Needed: the piece between a servo motor and a planetary reducer, 300 a year. Datum: centre of the reducer's face, Z toward the motor.
- Reducer: 142 mm square with its corners turned to 162 mm. A 110 mm pilot stands 40 mm high. M6 threads, 18 deep, lie on a 128 mm circle, on the X and Y axes.
- Motor: 130 mm square, 8.8 kg, pilot 110 x 6. Four 9 mm holes on a 145 mm circle, at 45°. Shaft 22 mm, 55 long.
- The reducer's clamp hub, 72 mm across, takes the shaft. Its bore runs from Z = 72 down to a floor at Z = 36, and the shaft must stop 1 mm short of that floor.
- The hub's M8 clamp screw lies at Z = 61, Y = 27, and is tightened from the -X side after the motor is on. The opening is then closed with a 17 mm plug.

The motor's torque reaches 14.3 N m. Any mounting attitude, with dust and splashes.

Alignment decides this part: motor and reducer must share an axis, or the shaft bends in its clamp. One 110 mm bore runs right through and centres both pilots. It is turned in a single chucking, after the block has been milled square from 6061.

The height follows from the shaft: 36 + 1 + 55 = 92 mm.

Four M6 x 100 screws pass down from the motor's side and reach 15 mm into the reducer. Their heads sit in 7 mm deep counterbores, so the motor's flange can lie flat. The motor has its own M8 threads in the corners, 21 mm deep, and comes off without disturbing the reducer.

The foot is turned to 162 mm, like the reducer's body. From there a 17° cone widens to the full square, which gives the motor's screws their metal.

A 17 mm hole in the -X face, at Z = 61 and Y = 27, lets the key reach the clamp screw and takes the plug.

CAD program (build123d, mm):

```python
"""Motor adapter."""

import math
from build123d import *

LEAD_IN = 0.5
PITCH = {3: 0.5, 4: 0.7, 5: 0.8, 6: 1, 8: 1.25, 10: 1.5, 12: 1.75}
CORE = {3: 2.5, 4: 3.3, 5: 4.2, 6: 5, 8: 6.8, 10: 8.5, 12: 10.2}
CLEAR = {3: 3.4, 4: 4.5, 5: 5.5, 6: 6.6, 8: 9, 10: 11, 12: 13.5}
RUN_OUT = 3  # pitches of core hole under a blind thread
M8_THREAD = 21
GEAR_W = 142
ADAPTER_H, ADAPTER_CORNER, CONE_D, CONE_H, CONE_SLOPE = 92, 9, 162, 48, 17
ADAPTER_PCD, ADAPTER_SINK_D, ADAPTER_SINK = 128, 11, 7
PLUG_D, PLUG_Y, PLUG_Z = 17, 27, 61
MOTOR_PILOT_D = 110
MOTOR_PCD = 145
CUT = Mode.SUBTRACT


def polar(r, angle):
    return r * math.cos(math.radians(angle)), r * math.sin(math.radians(angle))


def circle_of(pcd, count, start=0):
    return [polar(pcd / 2, start + 360 * k / count) for k in range(count)]


ADAPTER_HOLES, MOTOR_HOLES = circle_of(ADAPTER_PCD, 4), circle_of(MOTOR_PCD, 4, 45)


def on_top(places, z):
    return [Pos(x, y, z) for x, y in places]


def facing(angle, r, z, aside=0):
    """A place at radius r that looks outward at that angle, its x axis upright."""
    return Rot(0, 0, angle) * Pos(r, aside, z) * Rot(0, 90, 0)


def rims(builder, *circles):
    """The round edges of a part with these (diameter, z)."""
    return [e for e in builder.edges().filter_by(GeomType.CIRCLE)
            if any(abs(2 * e.radius - d) < 1e-3 and abs(e.arc_center.Z - z) < 1e-3 for d, z in circles)]


class Steps(BasePartObject):
    """A hole down from each place, in steps of (diameter, depth)."""

    def __init__(self, *steps):
        first, *rest = [Solid.make_cylinder(d / 2, depth, Plane((0, 0, 0), z_dir=(0, 0, -1))) for d, depth in steps]
        super().__init__(first.fuse(*rest) if rest else first, mode=CUT)


def tapped(d, depth):
    return (d, depth), (CORE[d], depth + RUN_OUT * PITCH[d])


def half_section(steps):
    """The half section of a turned piece from its (diameter, z) corners."""
    with BuildSketch(Plane.XZ) as sketch:
        with BuildLine():
            Polyline([(d / 2, z) for d, z in steps], close=True)
        make_face()
    return sketch.sketch


def cut_square(width, corner):
    with BuildSketch() as sketch:
        Rectangle(width, width)
        chamfer(sketch.vertices(), corner)
    return sketch.sketch


flare_d = CONE_D + 2 * CONE_H * math.tan(math.radians(CONE_SLOPE))
with BuildPart() as adapter:
    extrude(cut_square(GEAR_W, ADAPTER_CORNER), ADAPTER_H)
    chamfer(adapter.edges().group_by(Axis.Z)[-1], LEAD_IN)
    revolve(half_section([(CONE_D, 0), (2 * GEAR_W, 0), (2 * GEAR_W, CONE_H), (flare_d, CONE_H)]), Axis.Z, mode=CUT)
    Hole(MOTOR_PILOT_D / 2)
    chamfer(rims(adapter, (MOTOR_PILOT_D, 0), (MOTOR_PILOT_D, ADAPTER_H)), LEAD_IN)
    with Locations(on_top(ADAPTER_HOLES, ADAPTER_H)):
        Steps((ADAPTER_SINK_D, ADAPTER_SINK), (CLEAR[6], ADAPTER_H))
    with Locations(on_top(MOTOR_HOLES, ADAPTER_H)):
        Steps(*tapped(8, M8_THREAD))
    with Locations(facing(180, GEAR_W / 2, PLUG_Z, -PLUG_Y)):
        Steps((PLUG_D, GEAR_W / 4))

result = adapter.part
```
